A servo motor's brake cable plugs into a small round receptacle on top of the rear housing. We need the plate that carries this receptacle and closes the well beneath it, against coolant to IP67. It must also earth the receptacle's metal shell to the housing. The housing offers a flat pad 45 mm wide and 31 long. From the pad's middle, with Y toward the shaft end, the well reaches ±18 by ±10, and M3 threads lie at X ±17.25, Y 6.5 and −10.5. A blind slot, cored into the housing, cuts the pad's front edge from Y 12 outward, over X ±20. The receptacle screws in from above at (0, 3.5) with an M10 × 0.75 thread, 4 mm long, under a 12.5 mm barrel. A flat rubber gasket, 1 mm thick when free, lies under the plate and should be squeezed to 0.8 mm. Yearly need: 8,000.

The plate has to seal and make electrical contact on the same face. I give it a rim 1.1 mm wide that stands 0.8 mm down round the gasket. When the rim meets the housing the squeeze is exactly right, however hard the screws are tightened, and the bare metal carries the earth. Only over the slot does the rim hang free: there its ends bear, the plate's stiffness keeps the squeeze, and the gasket seals on the 2 mm of pad between well and slot.

That stepped underside suits pressure die casting in A380; a flat stamping would need it milled. The outline is 44 × 30.5 mm, inside the pad. Above the recess the plate is 3 mm thick, which gives the M10 × 0.75 thread four turns.

Four cored holes, 3.4 mm at their narrow end, take the M3 screws. The receptacle's hole is cored small, then drilled to 9.25 mm and tapped, the only cutting needed. Paint covers the outside but not the rim or the thread.

CAD program (CadQuery, mm):

```python
"""Brake plate. Its bare rim bears on the housing, which earths it with its receptacle and sets the gasket's squeeze.

z = 0 is the roof of the recess, 0.8 above the housing's pad. X and Y start from the pad's middle.
"""

import cadquery as cq

CLEAR = {3: 3.4, 4: 4.5, 6: 6.6, 8: 9.0}
DRAFT = 1.2
CORE_DRAFT = 2.0
GASKET_GAP = 0.8
EARTHING_RIM = 1.1
COVER_PLATE_T, PLATE_SCREW_L = 3, 17
BRAKE_PLATE = (44, 30.5)
BRAKE_SCREW_W = 34.5
BRAKE_SCREWS_OFF = 2
BRAKE_SOCKET_OFF = -3.5
BRAKE_SOCKET = (12.5, 7.5, 10, 0.75)  # barrel, its height, panel thread and pitch


def corners(width, length):
    return [(i * width / 2, j * length / 2) for i, j in ((-1, -1), (1, -1), (1, 1), (-1, 1))]


BRAKE_PLATE_SCREWS = [(u, v - BRAKE_SCREWS_OFF) for u, v in corners(BRAKE_SCREW_W, PLATE_SCREW_L)]


def level(z):
    return cq.Workplane("XY", origin=(0, 0, z))


def rounded(width, length, radius):
    return cq.Sketch().rect(width, length).vertices().fillet(radius)


def brake_plate_casting():
    recess = [size - 2 * EARTHING_RIM for size in BRAKE_PLATE]
    plate = (
        level(-GASKET_GAP)
        .placeSketch(rounded(*BRAKE_PLATE, 1.5))
        .extrude(GASKET_GAP + COVER_PLATE_T, taper=2 * DRAFT)
    )
    pocket = level(-GASKET_GAP).placeSketch(rounded(*recess, 1)).extrude(GASKET_GAP, taper=2 * CORE_DRAFT)
    screw_hole = cq.Solid.makeCone(CLEAR[3] / 2, CLEAR[3] / 2 + 0.25, COVER_PLATE_T)
    screw_holes = level(0).pushPoints(BRAKE_PLATE_SCREWS).eachpoint(lambda loc: screw_hole.moved(loc))
    return plate.cut(pocket).cut(screw_holes)


result = (
    brake_plate_casting()
    .faces(">Z")
    .workplane(origin=(0, -BRAKE_SOCKET_OFF, COVER_PLATE_T))
    .hole(BRAKE_SOCKET[2])
)
```
